Design the short shaft that carries a belt's drive into a robot's wrist, where a mitre gear turns the corner.

Zero is the gear's back face; the belt pulley lies on the plus side. The gear has an 8 mm bore, 12.3 mm deep, and a cross hole for a 3 mm spring pin at -4. Its mate turns just past its front, so nothing may stick out there. Two 10 × 22 × 6 ball bearings sit from 2 to 8 and from 21 to 27; their inner rings are to be tight. A lip seal for a 10 mm shaft lies from 11 to 18 and is slid on over the pulley's end. The pulley has a 10 mm bore, from 27.3 to 47.7, and a 3 mm pin hole at 44.2.

At peak it passes 0.86 N m, with 90 N on the gear's teeth about 11 mm inside zero, at up to 5,500 rpm. Grease on one side of the seal, dry on the other. 400 a year.

At 5,500 rpm the seal's lip rubs at about 2.9 m/s, and that, more than strength, chooses the material. 42CrMo4 can be induction hardened locally, so the 10 mm land under the lip is hardened and ground while the rest stays tough round the pin holes.

The shaft is turned, 58.7 mm long. An 8 mm seat enters the gear by 11 mm and stays 1.3 mm short of its front. A 13 mm collar, 2 mm wide, separates gear and first bearing, and touches only the bearing's inner ring. The bearing length is 0.01 mm over 10 for a tight ring. Beyond it the pulley's seat is 0.02 mm under, so the pulley and seal slide on, and a tapered lead-in spares the lip at the shaft's end. The lip then crosses the pulley's pin hole. Stretched straight over a sharp mouth of 3 mm, it would lie 0.23 mm under the shaft's surface and hang on the edge, which would cut it. So both mouths have a rounding of 0.3 mm, polished smooth, and the lip rests on that, 0.36 mm under the surface.

The weakest place is the pin hole in the 8 mm seat: 90 N × 7 mm over a section modulus of about 18 mm³ gives 35 MPa. Cross pins hold both wheels, since set screws could slip under constant reversing.

CAD program (build123d, mm):

```python
"""Bevel shaft, along z. The gear's back face, the brief's zero, lies at z = 68, and the pulley toward +z."""

import math
from dataclasses import dataclass
from build123d import *

CUT = Mode.SUBTRACT


def up(z, x=0, y=0):
    return Plane((x, y, z), (1, 0, 0), (0, 0, 1))


def front(x, y=0, z=0):
    return Plane((x, y, z), (0, 1, 0), (1, 0, 0))


def tangents(pegs):
    """The straights of a cord laid anticlockwise round pegs (u, v, radius); a negative radius is a hollow."""
    runs = []
    for (u0, v0, r0), (u1, v1, r1) in zip(pegs, pegs[1:] + pegs[:1]):
        way = math.atan2(v1 - v0, u1 - u0) - math.acos((r0 - r1) / math.hypot(u1 - u0, v1 - v0))
        runs.append(((u0 + r0 * math.cos(way), v0 + r0 * math.sin(way)), (u1 + r1 * math.cos(way), v1 + r1 * math.sin(way))))
    return runs


def outline(pegs, at=Plane.XY):
    """That cord as a closed wire of straights and arcs."""
    runs, edges = tangents(pegs), []
    for (a, b), (c, _), peg in zip(runs, runs[1:] + runs[:1], pegs[1:] + pegs[:1]):
        edges.append(Edge.make_line(a, b))
        if peg[2]:
            edges.append(Edge.make_tangent_arc(b, Vector(b) - Vector(a), c))
    return Wire(edges).transform_shape(at.reverse_transform)


def corners(*points):
    """Pegs from anticlockwise corners (u, v) or (u, v, rounding)."""
    pegs = []
    for a, b, c in zip(points[-1:] + points[:-1], points, points[1:] + points[:1]):
        p, q, r = (Vector(a[:2]) - Vector(b[:2])).normalized(), (Vector(c[:2]) - Vector(b[:2])).normalized(), b[2] if len(b) > 2 else 0
        centre = Vector(b[:2]) + (p + q) * (r / abs(p.cross(q).Z) if r else 0)
        pegs.append((centre.X, centre.Y, math.copysign(r, q.cross(p).Z)))
    return pegs


def turned(at, *points, mode=Mode.ADD):
    """Corners (radius, height) or (radius, height, rounding), anticlockwise, revolved about the plane's normal."""
    revolve(Face(outline(corners(*points), Plane(at.origin, at.x_dir, -at.y_dir))), Axis(at.origin, at.z_dir), mode=mode)


def on(at, point):
    """The plane moved to one of its points."""
    return Plane(at.from_local_coords((*point, 0)), at.x_dir, at.z_dir)


TAP_DRILL = {3: 2.5, 4: 3.3, 5: 4.2, 6: 5, 8: 6.8, 10: 8.5, 12: 10.2}
POINT = 0.182  # height of a 140 degree drill point, in diameters
SNUG = 0.02
TIGHT = 0.01


def cutter(at, *points):
    return Solid.revolve(Face(outline(corners(*points), Plane(at.origin, at.x_dir, -at.y_dir))), 360, Axis(at.origin, at.z_dir))


@dataclass
class Holes:
    """Drilled from the plane. thread: the depth that is tapped, d being the thread's size. above: metal that may stand over the plane. sunk: the depth of a plain hole's countersink."""
    name: str
    at: Plane
    points: list
    d: float
    depth: float
    thread: float = 0
    reamed: bool = False
    above: float = 0
    sunk: float = 0

    @property
    def drill(self):
        return TAP_DRILL[self.d] if self.thread else self.d

    def cutters(self):
        r, top = self.drill / 2, self.above + 0.1
        wall = [(r, -self.thread), (self.d / 2, -self.thread), (self.d / 2, top)] if self.thread else [(r, top)]
        if self.sunk:
            wall = [(r, -self.sunk), (r + self.sunk + top, top)]
        return [cutter(on(self.at, p), (0, -self.depth - POINT * self.drill), (r, -self.depth), *wall, (0, top)) for p in self.points]


def machine(features):
    add([solid for feature in features for solid in feature.cutters()], mode=CUT)


PULLEY_FACE, PULLEY_FLANGE, PULLEY_HUB_L = 11, 1.2, 7
PULLEY_HALF = PULLEY_FLANGE + PULLEY_FACE / 2
J6_MODULE = 1
J6_PINION_TEETH = 25
J6_WHEEL_TEETH = 69
MITRE_BACK = 21
MITRE_BORE = 8
J6_CENTRES = J6_MODULE * (J6_PINION_TEETH + J6_WHEEL_TEETH) / 2
BEARING_6900 = (10, 22, 6)
SEAL_RAMPS = {55: (1.85, 4), 40: (1.6, 4), 10: (0.8, 1.5)}  # depth and length of the lead-in of DIN 3760, by the shaft's size
BELT_Y = 102
TRUNNION_Y = 78
TRUNNION_L = 17


@dataclass
class Turned:
    """Steps (diameter, from, to) along z, outside and inside; edge breaks the corners that stand out. ramp: the end, -1 or 1, that has a lead-in for a seal. bells: the radii of the bore's lower and upper mouth."""
    outside: list
    inside: list = ()
    edge: float = 0.5
    ramp: int = 0
    bells: tuple = ()

    def contour(self, inner=False):
        """Corners (radius, z) from the lower end to the upper one; a step between two fits is a ramp."""
        steps, way, points = self.inside if inner else self.outside, -1 if inner else 1, []
        for k, (d, start, end) in enumerate(steps):
            for z, other, along in ((start, k - 1, 1), (end, k + 1, -1)):
                step = way * (d - steps[other][0]) / 2 if 0 <= other < len(steps) else math.inf
                edge = self.edge if step > 2 * self.edge and end - start > 2.5 * self.edge else 0
                points += [(d / 2 - way * edge, z), (d / 2, z + along * edge)][::along] if edge else [(d / 2, z + along * (-0.2 < step < 0))]
        if self.ramp and not inner:
            (_, end), (r, _), *rest = points[::-self.ramp]
            depth, length = SEAL_RAMPS[round(2 * r)]
            points = [(r - depth, end), (r, end - self.ramp * length), *rest][::-self.ramp]
        if self.bells and inner:
            (d, start, end), (low, high) = steps[0], self.bells
            points = [(d / 2 + low, start), (d / 2, start + low), (d / 2, end - high), (d / 2 + high, end)]
        return points

    def revolve(self):
        bore = self.contour(True) if self.inside else [(0, self.outside[0][1]), (0, self.outside[-1][2])]
        if self.bells:
            d, *ends = self.inside[0]
            bore = [(d / 2, z, radius) for z, radius in zip(ends, self.bells)]
        turned(Plane((0, 0, 0), (0, 1, 0), (0, 0, 1)), *self.contour(), *bore[::-1])  # the surface's seam lies on +y, clear of the pin holes


TRUNNION_Y1 = TRUNNION_Y + TRUNNION_L
MITRE_Y, COLLAR_L = J6_CENTRES + MITRE_BACK, 2
BEVEL_BEARINGS_Y = (MITRE_Y + COLLAR_L, TRUNNION_Y1 - BEARING_6900[2])
MITRE_SEAT_L, MITRE_PIN = 11, 4  # the gear's seat on its shaft; its pin, from its back
PIN_D = 3


def pin_hole(name, d, z):
    return Holes(name, front(d / 2, 0, z), [(0, 0)], PIN_D, d + 0.5)


BELT_SHAFT_END, PULLEY_SCREW = BELT_Y + PULLEY_HALF + PULLEY_HUB_L, PULLEY_HALF + PULLEY_HUB_L / 2
BEVEL_SHAFT = Turned([(MITRE_BORE - SNUG, MITRE_Y - MITRE_SEAT_L, MITRE_Y), (13, MITRE_Y, BEVEL_BEARINGS_Y[0]), (BEARING_6900[0] + TIGHT, BEVEL_BEARINGS_Y[0], TRUNNION_Y1), (BEARING_6900[0] - SNUG, TRUNNION_Y1, BELT_SHAFT_END)], edge=0.3, ramp=1)
BEVEL_SHAFT_HOLES = [pin_hole("mitre gear", MITRE_BORE, MITRE_Y - MITRE_PIN), pin_hole("pulley", BEARING_6900[0], BELT_Y + PULLEY_SCREW)]

MOUTH_R = 0.3  # on both mouths of the pulley's pin hole, polished smooth: the seal's lip crosses them

with BuildPart() as shaft:
    BEVEL_SHAFT.revolve()
    machine(BEVEL_SHAFT_HOLES)
    curves = shaft.edges().filter_by(GeomType.LINE, reverse=True)
    fillet([edge for edge in curves if abs(edge.center().Z - BELT_Y - PULLEY_SCREW) < PIN_D / 2], MOUTH_R)

result = shaft.part
```
